We need the ring that seals a lifter's suction pad to oily steel sheet, and that a fitter can change by hand, without screws.

The pad is a round metal plate. Take its underside as datum, z up. The edge is 230 mm across at z 0 and narrows to 229.2 mm at z 13, where a flat rim about 5 mm wide faces upward. Ribs under the plate, out to about 106 mm radius, reach down to z -3.5 and must be what finally limits the squeeze.

The seal has to touch the sheet well before the plate does, and take up slight waviness. Vacuum reaches 73 kPa; the plate carries up to 130 kg. Air must reach the whole sealing edge when the vacuum is drawn, and again when it is let go. 0 to 40 °C. 1,200 a year.

Oil rules out natural rubber, so the seal is nitrile, pressed in one piece. The mould parts at the lip's outer edge.

It holds by stretch. The bore is 227 mm, 3 mm under the plate, and twelve small lugs stand 2 mm inward to catch on top of the rim. They are short enough to strip out of the mould and to snap over by hand. Two nubs on top give a grip for pulling it off.

The lip spreads to 295 mm and hangs 10 mm below the plate. It touches first and folds up on landing. Then a ledge under the plate's edge bears on the sheet. The ledge is 4 mm thick, so it gives 0.5 mm before the plate's ribs take over.

A closed ledge would cut the lip off from the vacuum. Twelve channels across it, 6 mm wide and 2 mm high, lead the vacuum out to the lip and let the air back in at release.

The part in CadQuery (millimetres):

```python
"""Pad seal. The plate's underside, the brief's datum, lies at z = 9 here; z points up."""

import cadquery as cq

PAD_R = 115
PAD_LOW = 9
PAD_RIM_TOP = 22
SEAL_D, SEAL_RIM_R, SEAL_TOP, SEAL_NUBS, SEAL_BLEND = 295, 122.5, 26, 2, 8
SEAL_BITE, LIP_PROUD = 1, 6  # drawn as moulded, with its lip just on the sheet; landing folds the lip up until the ledge bears
SEAL_LEDGE_R, SEAL_LEDGE_Z = 108, LIP_PROUD - SEAL_BITE  # the ledge under the plate
SEAL_WAYS, SEAL_WAY = 12, (6, 2)  # channels across the ledge lead the vacuum out to the lip
SEAL_BORE_R, SEAL_LUGS, SEAL_LUG = PAD_R - 1.5, 12, (3, 10, 3)  # stretched over the plate's rim, with lugs that catch above it


def section(*corners):
    """Half section for a revolve about z: corners (r, z), or (r, z, radius) where one is rounded."""
    points = [c[:2] for c in corners]
    sketch = cq.Sketch().polygon(points + points[:1])
    for r, z, radius in (c for c in corners if len(c) == 3):
        sketch = sketch.vertices(cq.selectors.NearestToPointSelector((r, z, 0))).fillet(radius).reset()
    return sketch


SEAL_OUTSIDE = [(SEAL_BORE_R, SEAL_TOP, 1), (SEAL_RIM_R, SEAL_TOP, 2), (SEAL_RIM_R, 13, SEAL_BLEND), (SEAL_D / 2, 1)]
SEAL_UNDERSIDE = [(SEAL_D / 2, -SEAL_BITE), (SEAL_D / 2 - 4, -SEAL_BITE), (SEAL_RIM_R + 1, SEAL_LEDGE_Z + 3, 1.5), (SEAL_RIM_R - 2, SEAL_LEDGE_Z), (SEAL_LEDGE_R, SEAL_LEDGE_Z)]

ring = (
    cq.Workplane("XZ")
    .placeSketch(section(*SEAL_OUTSIDE, *SEAL_UNDERSIDE, (SEAL_LEDGE_R, PAD_LOW), (SEAL_BORE_R, PAD_LOW)))
    .revolve(360, (0, 0, 0), (0, 1, 0))
)
ways = (
    cq.Workplane("XY", origin=(0, 0, SEAL_LEDGE_Z))
    .polarArray((SEAL_LEDGE_R + SEAL_RIM_R) / 2, 180 / SEAL_WAYS, 360, SEAL_WAYS)
    .rect(SEAL_RIM_R - SEAL_LEDGE_R + 2, SEAL_WAY[0])
    .extrude(SEAL_WAY[1])
)
lugs = (
    cq.Workplane("XY", origin=(0, 0, PAD_RIM_TOP))
    .polarArray(SEAL_BORE_R - 0.5, 180 / SEAL_LUGS, 360, SEAL_LUGS)
    .rect(*SEAL_LUG[:2])
    .extrude(SEAL_LUG[2])
)
nubs = (  # nubs to pull it off by
    cq.Workplane("XY", origin=(0, 0, SEAL_TOP - 1))
    .polarArray((SEAL_BORE_R + SEAL_RIM_R) / 2 - 1, 0, 360, SEAL_NUBS)
    .eachpoint(cq.Solid.makeCone(3.5, 3, 5), True)
)

result = ring.cut(ways).union(lugs).union(nubs)
```
